An LED lamp is screwed to the outside of a drone's thin plastic nose. The joint needs a seal against dust and dripping water (IP52). Datum: the lamp's centre, x along its length.

- The lamp's back is flat, 66 × 17.5 mm with fully round ends.
- Two M3 screws at x = ±25 pass through lamp, seal and nose. The nose's holes for them are 3.4 mm.
- The lamp's two wires pass through a 6 mm hole in the nose at the centre.
- The nose is flat only from x = -34 to 34, and curves away beyond.
- The screws draw the lamp down until its back stands 1.2 mm off the nose.
- Sun, rain, -10 to 50 °C.
- 150 a year.

Water can enter round the lamp's edge or along the screws, and one flat piece closes both ways. EPDM stands sun, rain and cold. It must be soft closed-cell sponge, not solid sheet. Solid rubber of 60 Shore A takes at least 0.9 MPa to squeeze by 20%, which is about 950 N over the 1050 mm² under the lamp, and two screws pulling that hard would bow the thin nose away from the seal between them. Soft sponge takes about 0.035 MPa, or 37 N. At 150 a year it is laser-cut from sheet, with no die to pay for.

The sheet is 1.5 mm thick, so a 1.2 mm gap squeezes it by 20%. The outline is a round-ended slot of 67.5 × 20.5 mm. It stands 1.5 mm proud of the lamp along the sides but only 0.75 mm at the ends, because the nose's flat stops at ±34 mm and the gasket reaches ±33.75 mm.

The screw holes are 2.8 mm, so the rubber grips the M3 threads and seals there too. The centre hole is 6 mm, matching the nose, and leaves the wires free.

CAD program (CadQuery, mm):

```python
"""Lamp gasket."""

import cadquery as cq

LAMP = (66, 17.5, 4)
LAMP_SCREW_X = 25
LAMP_LEAD_D = 6
GASKET_T = 1.5
GASKET_RIM = 1.5
GASKET_GRIP_D = 2.8


def make_lamp_gasket():
    return (
        cq.Workplane("XY")
        .slot2D(LAMP[0] + GASKET_RIM, LAMP[1] + 2 * GASKET_RIM)
        .extrude(GASKET_T)
        .faces(">Z")
        .workplane(origin=(0, 0, 0))
        .hole(LAMP_LEAD_D)
        .pushPoints([(LAMP_SCREW_X, 0), (-LAMP_SCREW_X, 0)])  # they seal on the screws
        .hole(GASKET_GRIP_D)
    )


result = make_lamp_gasket()
```
